Behind this plug lies a drive's emergency hand winding. Fitters take it out with a screwdriver, often on a wet machine, and it must seal to IP67 each time it goes back. A loose seal would soon get lost.

The opening is in an anodised aluminium wall. From the outer face inward it has a smooth bore of 10.3 mm, 1.5 deep, with a lead-in of 0.3 mm at 45° that opens its mouth to 10.9 mm, and then an M10 x 1 thread down to 6 mm. A turning part ends 6 mm below the face and mustn't be touched. Other fittings leave a circle of 18 mm round the axis. The line is hosed down with cleaning agents. Make 1,000 a year.

The plug is turned from 303 stainless, which machines easily and stands mild cleaning agents; strongly chlorinated ones could pit it.

To keep the seal with the plug, an 8.5 x 1 O-ring is stretched onto an 8.7 mm neck. The M10 thread below the neck is wider than the ring's bore, so the ring can't drop off. In the 10.3 mm bore the cord has 0.8 mm of room and is squeezed by 20%. It seals on the bore, so the tightening torque hardly matters.

The thread ends 5.5 mm below the face, 0.5 short of the turning part. A 0.7 mm chamfer helps it start and eases the ring over it.

The head is 14.5 across, inside the free circle, and 4.5 high. Its crown drops 1.5 mm to the rim, so water runs off. A slot 1.2 wide and 2 deep is sawn right across it.

The model, in build123d:

```python
"""Slotted plug."""

from build123d import *

PLUG_D, PLUG_T, PLUG_CROWN, PLUG_SLOT, PLUG_SLOT_DEPTH = 14.5, 4.5, 1.5, 1.2, 2
PLUG_THREAD = 10
PLUG_THREAD_L = 5.5
PLUG_LEAD = 0.7
PLUG_NECK_D = 8.7
PLUG_NECK_L = 1.5
BASE = (Align.CENTER, Align.CENTER, Align.MIN)


def step(d, start, end):
    """One diameter of a turned piece."""
    with Locations((0, 0, start)):
        Cylinder(d / 2, end - start, align=BASE)


def rims(part, *places):
    """The circular edges of a turned piece at these (diameter, level)."""
    circles = part.edges().filter_by(GeomType.CIRCLE)
    return [e for e in circles for d, z in places if abs(e.radius - d / 2) < 1e-4 and abs(e.arc_center.Z - z) < 1e-4]


with BuildPart() as plug:
    with BuildSketch(Plane.XZ):
        with BuildLine():
            Polyline((0, PLUG_T), (0, 0), (PLUG_D / 2, 0), (PLUG_D / 2, PLUG_T - PLUG_CROWN))
            TangentArc((0, PLUG_T), (PLUG_D / 2, PLUG_T - PLUG_CROWN), tangent=(1, 0))
        make_face()
    revolve(axis=Axis.Z)
    step(PLUG_NECK_D, -PLUG_NECK_L, 0)
    step(PLUG_THREAD, -PLUG_THREAD_L, -PLUG_NECK_L)
    chamfer(rims(plug, (PLUG_THREAD, -PLUG_THREAD_L)), PLUG_LEAD)
    with Locations((0, 0, PLUG_T)):
        Box(PLUG_SLOT, 2 * PLUG_D, 2 * PLUG_SLOT_DEPTH, mode=Mode.SUBTRACT)

result = plug.part
```
